The vacuum interrupter's envelope has two equal insulating cylinders, one above the other, with a metal ring between them. Please design the cylinder. There are three interrupters in a breaker, so 1,800 a year.

All sizes are about the common axis. The metal end caps meet the outer ends with rims 1.5 mm thick and 122 mm across their middle; these rims are 246 mm apart. The ring is 6 mm thick, 128 mm outside and 108 mm inside. It carries a metal vapour shield, 108 mm across, which runs inside both cylinders and must not touch them.

The pole's housing has a bore of 152 mm, and a ribbed silicone jacket has to fit between it and the cylinder.

The joints are made in a vacuum furnace at about 800 °C, and the envelope must then hold below 0.01 Pa for life. Across the open contacts stands an impulse of 185 kV. Outside is air pressure.

Holding a vacuum for life, insulating 185 kV and surviving an 800 °C furnace together point to alumina. The cylinder is pressed isostatically and fired. Its ends are then ground and metallised for brazing, and the outside is glazed.

Length follows from the stack: (246 - 6) / 2 = 120 mm. If the two share the impulse evenly, each sees 185 / 240 = 0.77 kV per mm along its surface.

The bore is 114 mm, 3 mm clear of the shield all round. The outside is 130 mm, which leaves 11 mm to the housing for the jacket and its ribs.

The joints, not strength, set the 8 mm wall: air pressure stresses it by only 0.1 × 65 / 8 = 0.8 MPa. The end face, though, must seat the cap's thin rim with room for braze on both sides, 3.2 mm inside and 2.2 mm outside. The outer edges have a 1 mm chamfer, because sharp ceramic edges chip.

The model, in CadQuery:

```python
"""Ceramic."""

import cadquery as cq

CERAMIC_D = 130
CERAMIC_BORE = 114
CERAMIC_L = 120

# Both outer ends are chamfered.
result = (
    cq.Workplane("XY")
    .circle(CERAMIC_D / 2)
    .extrude(CERAMIC_L)
    .faces("<Z or >Z")
    .edges()
    .chamfer(1)
    .cut(cq.Workplane("XY").circle(CERAMIC_BORE / 2).extrude(CERAMIC_L))
)
```
